Background: a hand-operated vacuum valve has a rising, turning stem. An O-ring round the stem sits in an open pocket at the top of the brass bonnet, and this part keeps it there.

Measured from the bonnet's top face:
- bonnet thread M14 x 1, male, from the top down to 6 mm, then a relief, then a wide shoulder at 8 mm;
- O-ring pocket 10.3 mm across, widening to 10.9 mm at its mouth, 2 mm deep; the ring's cord is 1.5 mm;
- stem 7.9 mm, which must turn and slide freely;
- underside of the handwheel 4 mm above the face when the valve is shut.

The ring seals by the stem and pocket alone and must not be crushed endways. It may need changing, with an ordinary spanner. Air at room temperature. 200 a year.

Only 4 mm is free under the handwheel, so the nut's roof is 3 mm thick and leaves 1 mm. The roof lands on the bonnet's top face. Since the pocket is deeper than the cord, the ring is held in and not squashed. The skirt is 7.5 mm deep, half a millimetre short of the shoulder, so the roof always seats first.

The stem passes through an 8.2 mm hole. That is 0.15 mm clear all round, yet smaller than the pocket, so the ring can't follow the stem out.

It is turned from 17 mm hexagon brass bar, which gives the spanner flats with no milling. The M14 x 1 thread runs into a 2 mm relief, 14.2 mm across, under the roof. This lets the tool cut full threads in a blind hole and leaves 1.4 mm of wall at the flats.

The part in OpenSCAD (millimetres):

```openscad
// Gland nut, with the skirt's open end at z = 0 and the roof up.
// The bonnet's top face, the brief's datum, lies at z = GLAND_DEPTH.

$fn = 96;

GLAND_THREAD = [14, 1];
RELIEF = 2;
GLAND_AF = 17;
GLAND_H = 10.5;
GLAND_DEPTH = 7.5;
GLAND_RELIEF_D = 14.2;
GLAND_HOLE = 8.2;

eps = 0.01;

function corners(af) = af / cos(30);

module rod(d, z0, z1) {
    translate([0, 0, z0])
        cylinder(d = d, h = z1 - z0);
}

// A length of hexagon bar with its corners turned off.
module hexagon(af, z0, z1) {
    d = corners(af) + 0.2;
    c = (corners(af) - af) / 2 + 0.2;
    intersection() {
        hull() {
            rod(d - 2 * c, z0, z1);
            rod(d, z0 + c, z1 - c);
        }
        translate([0, 0, z0 - eps])
            cylinder(d = corners(af), h = z1 - z0 + 2 * eps, $fn = 6);
    }
}

difference() {
    hexagon(GLAND_AF, 0, GLAND_H);
    rod(GLAND_THREAD[0], -eps, GLAND_DEPTH);
    rod(GLAND_RELIEF_D, GLAND_DEPTH - RELIEF, GLAND_DEPTH);
    rod(GLAND_HOLE, -eps, GLAND_H + eps);
}
```
